- End support of a desktop pen plotter: holds two guide rods and one drive motor. 100 a year.
- Datum: bench z = 0, machine's centre line x = 0; y = 0 where the carriage stops, y pointing outward.
- Rods: Ø8 h6, at x ±49.5, z 22, ending at y 19. They must be parallel and free of play.
- Motor: NEMA 17, shaft down at y 31, face at z 55.5, 2 W of heat. Its Ø16 pulley reaches down to z 36, its shaft to z 31.5.
- Belt: two upright 6 mm runs at x ±6, z 41.65, pulling up to 60 N toward the carriage.
- Carriage: butts at z 30 to 35 with 40 N.
- Switch bracket, only at the end of the machine that has the band: rests at z 40, x -39 to -65, and hangs on two motor screws. Its lip, 5 thick, stops the carriage at y -5 there, clear of the band's screw.
- 15-pin D-sub, holes 33.3 apart, plugged in from outside, low down.
- Lead-carrying band, 8 wide, rising on the carriage's side of the wall from an M3 screw at x 49.5, z 35; wire clips on the same side.
- Screwed to the bench, indoors.

One piece has to tie rods, motor and bench together, so I make it an upright wall, 138 wide and 10 thick, with a 4 mm motor shelf. At 100 a year it is printed in PETG, inner face down. The rod seats then stand upright and are reamed together in one jig, which makes the rods parallel.

- The belt pulls the bracket onto the rods. Each seat ends in a cone, 18.5 deep, that takes this pull; the slit clamps, with two M3 screws each, only remove play.
- The belt acts 13.9 below the motor's face: 60 × 13.9 = 0.83 N·m. Two gussets under the shelf carry it into the wall. They stand 19.4 apart, leaving 1.7 beside the pulley.
- A 17 × 10 window passes both belt runs.
- The connector sits in a bay 6 deep, on a 4 mm floor.
- Shoulders at z 40 carry the switch bracket.
- Two feet with an arch between them take the bench screws.

The part in build123d (millimetres):

```python
"""Motor bracket. Origin on the bench, in the middle of the wall's inner face; the shelf points to +y."""

from math import radians, tan
from build123d import *

M3_CLEAR = 3.4
M3_INSERT_D, M3_INSERT_L = 4, 4  # heat-set inserts
NUT_T, WASHER_T, WASHER_D, NUT_FLANGE_D = 2.4, 0.5, 7, 8  # ISO 4032, ISO 7089 and DIN 6926, M3
LEAD_IN = 0.4  # chamfer at the mouth of seats
PRINT_GAP = 0.2  # between printed faces that pass each other
ROD_D = 8
ROD_LIP, ROD_NECK = 1.5, 6  # a seat ends in a cone, which takes the belt's pull off the clamp
BASE_ROD_X = 49.5
BASE_ROD_Z = 22
CLAMP_L, CLAMP_R = 10, 6.5
CLAMP_IN, CLAMP_OUT = -11.9, 10.2  # 1.5 of wall beside the outer screw
CLAMP_SCREWS = (-8.8, 7)
CLAMP_EAR = 8.5
CLAMP_CROWN = 10
CLAMP_SLIT = 0.8
MOTOR_Y = 236
MOTOR_W = 42.3
MOTOR_HOLES = 31
MOTOR_Z = 55.5  # the pulley's hub just clears the pilot, so the belt pulls under 14 from the face
WALL_Y, WALL_T, WALL_HALF = 205, 10, 69
FOOT_HOLE_X, SHOULDER_X, SLOPE_X, TOWER_X = 65, 60, 39.5, 22.5
SHOULDER_R, TOWER_R = 8, 4
ARCH_X, ARCH_R = (27.5, 32.5), 8
FOOT_T, ARCH_Z, SHOULDER_Z, SLOPE_ANGLE = 4, 9, 40, 25
SHELF_T, SHELF_CHAMFER, PILOT_HOLE = 4, 2, 22.4
SHELF_Z = MOTOR_Z - SHELF_T
SHELF_END = MOTOR_Y - WALL_Y + MOTOR_W / 2
GUSSET_X, GUSSET_T, GUSSET_END, GUSSET_Z, GUSSET_ROOT = 9.7, 2, 44.5, 31, 2.5
BELT_WINDOW = (17, 10)
BAY, BAY_FLOOR, BAY_WINDOW, BAY_Z = (42, 17), 4, (28, 11), 21.5  # for a D-sub DA-15 and its mate's hood
DSUB_HOLES = 33.3
JACK_HOLE = 3.2
SEAT_FACE = 5
PLATE_T = 5
RIB_H = 3
KEEL_Z = BASE_ROD_Z + SEAT_FACE
LOWER_Z = KEEL_Z + RIB_H + PLATE_T  # the flat top of the carriage's plate that butts
BELT_T = 1.4
BELT_TOOTH = 0.75
PULLEY_D = 12.2
IDLER_D = 10
IDLER_W = 4
IDLER_HALF = IDLER_W + WASHER_T / 2  # a washer between the two bearings makes the track 6.5 wide
RETURN_D = 9.7
BELT_Z = LOWER_Z + NUT_T + IDLER_HALF  # the belt's middle
ON_IDLER = (IDLER_D + BELT_T) / 2  # radii of the belt's middle
ON_PULLEY, ON_RETURN = (d / 2 - BELT_TOOTH + BELT_T / 2 for d in (PULLEY_D, RETURN_D))
IDLER_X = ON_PULLEY + ON_IDLER
LOW_CLIP, FOOT_CLIP, SOCKET_CLIP = (IDLER_X, 34), (41, 11), (6, 51)
WALL_CLIPS = [(s * x, z) for x, z in (LOW_CLIP, FOOT_CLIP) for s in (-1, 1)] + [SOCKET_CLIP]
BAND_W = 8
BAND_END, BAND_SINK = (-4, 16), 0.6  # an end, from its screw; it lies in a channel so deep
WALL_BAND_Z = 35
WALL_BAND = ((BASE_ROD_X, 0, WALL_BAND_Z), (0, -1, 0))  # place and facing of the band's end on the wall
SIDES = (-1, 1)
UP = (Align.CENTER, Align.CENTER, Align.MIN)
DOWN = (Align.CENTER, Align.CENTER, Align.MAX)


def four(x, y, about=(0, 0)):
    """The corners of a rectangle of half sizes x and y."""
    return [(about[0] + i * x, about[1] + j * y) for i in SIDES for j in SIDES]


def span(u0, u1, v0, v1, radius=0, mode=Mode.ADD):
    """A rectangle in the open sketch, by its edges."""
    with Locations(((u0 + u1) / 2, (v0 + v1) / 2)):
        if radius:
            RectangleRounded(abs(u1 - u0), abs(v1 - v0), radius, mode=mode)
        else:
            Rectangle(abs(u1 - u0), abs(v1 - v0), mode=mode)


def outline(*corners):
    """A sketch through corners (u, v) or (u, v, fillet radius), anticlockwise."""
    with BuildSketch() as shape:
        Polygon(*[c[:2] for c in corners], align=None)
        for u, v, radius in (c for c in corners if len(c) == 3):
            fillet(shape.vertices().sort_by_distance((u, v, 0))[0], radius)
    return shape.sketch


def both_sides(*corners):
    """The corners of a right half, and after them those of the left."""
    return [*corners, *[(-c[0], *c[1:]) for c in reversed(corners)]]


def seat(at, way, d, depth, through=False, lead=LEAD_IN):
    """A hole in the open part from a face along way, with a lead-in at each mouth."""
    mouth = Plane(at, z_dir=way)
    with Locations(mouth):
        Cylinder(d / 2, depth, align=UP, mode=Mode.SUBTRACT)
    with Locations(mouth, *[Plane(mouth.offset(depth).origin, z_dir=-mouth.z_dir)] * through):
        Cone(d / 2 + lead, d / 2, lead, align=UP, mode=Mode.SUBTRACT)


def stopped_seat(at, way, d, depth, neck, length):
    """A seat that ends in a cone of 45 degrees, and runs on to the given length as a narrower hole."""
    seat(at, way, d, depth)
    with Locations(Plane(at, z_dir=way).offset(depth)):
        Cone(d / 2, neck / 2, (d - neck) / 2, align=UP, mode=Mode.SUBTRACT)
        Cylinder(neck / 2, length - depth, align=UP, mode=Mode.SUBTRACT)


def clamps(rod_u, rod_v=0):
    """Section of the two slit clamps for a pair of rods, before they are bored."""
    with BuildSketch() as pair:
        with Locations((rod_u, rod_v)):
            SlotOverall(2 * CLAMP_CROWN, 2 * CLAMP_R, rotation=90)
            span(CLAMP_IN, CLAMP_OUT, -CLAMP_EAR, CLAMP_EAR)
            span(CLAMP_IN, CLAMP_OUT, -CLAMP_SLIT / 2, CLAMP_SLIT / 2, mode=Mode.SUBTRACT)
        mirror(about=Plane.YZ)
    return pair.sketch


def clamp_holes(rod_u):
    return [s * (rod_u + u) for s in SIDES for u in CLAMP_SCREWS]


def clamp_screw_holes(places):
    """Upright holes through the ears, spot-faced for the screw's washer above and the nut's flange below."""
    with Locations(*places):
        Cylinder(M3_CLEAR / 2, 2 * CLAMP_EAR, mode=Mode.SUBTRACT)
        for s, d, align in ((1, WASHER_D, UP), (-1, NUT_FLANGE_D, DOWN)):
            with Locations((0, 0, s * CLAMP_EAR)):
                Cylinder((d + PRINT_GAP) / 2, CLAMP_CROWN - CLAMP_EAR, align=align, mode=Mode.SUBTRACT)


def band_face(at, facing):
    """The floor of a band's channel at its screw; x runs up the band."""
    return Plane(at, x_dir=(0, 0, 1), z_dir=facing).offset(-BAND_SINK)


def band_seat(at, facing, hole=M3_INSERT_D):
    """A channel that keeps a band's end upright, and the hole for its insert or screw."""
    face = band_face(at, facing)
    with Locations(face.location * Pos(BAND_END[0] - PRINT_GAP, 0, 0)):
        Box(BAND_END[1] - BAND_END[0], BAND_W + PRINT_GAP, BAND_SINK, align=(Align.MIN, Align.CENTER, Align.MIN), mode=Mode.SUBTRACT)
    seat(face.origin, -face.z_dir, hole, M3_INSERT_L + 3, lead=0.2)


motor = MOTOR_Y - WALL_Y
tower_foot = SHOULDER_Z + (SLOPE_X - TOWER_X) * tan(radians(SLOPE_ANGLE))
outer = Plane.XZ.offset(-WALL_T)
with BuildPart() as bracket:
    with BuildSketch(Plane.XZ):  # wall
        add(outline(*both_sides(
            (ARCH_X[0], ARCH_Z, ARCH_R), (ARCH_X[1], 0, ARCH_R), (WALL_HALF, 0), (WALL_HALF, FOOT_T),
            (SHOULDER_X, FOOT_T, 1.5), (SHOULDER_X, SHOULDER_Z, SHOULDER_R), (SLOPE_X, SHOULDER_Z, 5),
            (TOWER_X, tower_foot, TOWER_R), (TOWER_X, MOTOR_Z, TOWER_R))))
        with Locations((0, BELT_Z)):
            RectangleRounded(*BELT_WINDOW, 2, mode=Mode.SUBTRACT)
        with Locations((0, BAY_Z)):
            RectangleRounded(*BAY_WINDOW, 2, mode=Mode.SUBTRACT)
    extrude(amount=WALL_T, dir=(0, 1, 0))
    with BuildSketch(outer):  # connector bay
        with Locations((0, BAY_Z)):
            RectangleRounded(*BAY, 2)
    extrude(amount=WALL_T - BAY_FLOOR, mode=Mode.SUBTRACT)
    with BuildSketch(outer):  # motor shelf
        add(outline(*both_sides(
            (MOTOR_W / 2 - SHELF_CHAMFER, SHELF_Z), (MOTOR_W / 2, SHELF_Z + SHELF_CHAMFER), (MOTOR_W / 2, MOTOR_Z))))
    extrude(amount=SHELF_END - WALL_T, dir=(0, 1, 0))
    with BuildSketch(outer):  # roots of the gussets
        add(outline((GUSSET_X - GUSSET_ROOT, SHELF_Z), (GUSSET_X, SHELF_Z - GUSSET_ROOT), (GUSSET_X, SHELF_Z)))
        mirror(about=Plane.YZ)
    extrude(amount=motor - WALL_T, dir=(0, 1, 0))
    seat((0, motor, MOTOR_Z), (0, 0, -1), PILOT_HOLE, SHELF_T + GUSSET_ROOT)  # NEMA 17 pilot and screws
    with BuildSketch(Plane.XY.offset(SHELF_Z)):
        with Locations(*four(MOTOR_HOLES / 2, MOTOR_HOLES / 2, (0, motor))):
            Circle(M3_CLEAR / 2)
    extrude(amount=SHELF_T, mode=Mode.SUBTRACT)
    with BuildSketch(Plane.YZ.offset(GUSSET_X), Plane.YZ.offset(-GUSSET_X - GUSSET_T)):  # gussets
        add(outline((WALL_T, GUSSET_Z), (WALL_T + 2, GUSSET_Z), (GUSSET_END - 3, SHELF_Z - 3),
                    (GUSSET_END, SHELF_Z - 3), (GUSSET_END, SHELF_Z), (WALL_T, SHELF_Z)))
    extrude(amount=GUSSET_T)
    with BuildSketch(outer):  # rod clamps
        add(clamps(BASE_ROD_X, BASE_ROD_Z))
    extrude(amount=CLAMP_L, dir=(0, 1, 0))
    with BuildSketch(*[Plane.YZ.offset(s * BASE_ROD_X) for s in SIDES]):  # a web under each clamp
        add(outline((WALL_T, FOOT_T), (WALL_T + CLAMP_L, BASE_ROD_Z - CLAMP_CROWN - 0.5),
                    (WALL_T + CLAMP_L, BASE_ROD_Z - CLAMP_EAR), (WALL_T, BASE_ROD_Z - CLAMP_EAR)))
    extrude(amount=0.8, both=True)
    with BuildSketch():  # bench screws
        with Locations(*[(s * FOOT_HOLE_X, WALL_T / 2) for s in SIDES]):
            Circle(M3_CLEAR / 2)
    extrude(amount=SHOULDER_Z, mode=Mode.SUBTRACT)
    clamp_screw_holes([(x, WALL_T + CLAMP_L / 2, BASE_ROD_Z) for x in clamp_holes(BASE_ROD_X)])
    for s in SIDES:
        stopped_seat((s * BASE_ROD_X, 0, BASE_ROD_Z), (0, 1, 0), ROD_D, WALL_T + CLAMP_L - ROD_LIP, ROD_NECK, WALL_T + CLAMP_L)
        seat((s * DSUB_HOLES / 2, BAY_FLOOR, BAY_Z), (0, -1, 0), JACK_HOLE, BAY_FLOOR, lead=0.2)
    for x, z in WALL_CLIPS:
        seat((x, 0, z), (0, 1, 0), M3_INSERT_D, M3_INSERT_L + 2)
    band_seat(*WALL_BAND)
    with Locations(band_face(*WALL_BAND)):  # two steps of one layer each, on which the printer bridges round that hole
        for depth, width in ((0.2, BAND_W + PRINT_GAP), (0.4, M3_INSERT_D + LEAD_IN)):
            Box(M3_INSERT_D + LEAD_IN, width, depth, align=DOWN, mode=Mode.SUBTRACT)

result = bracket.part
```
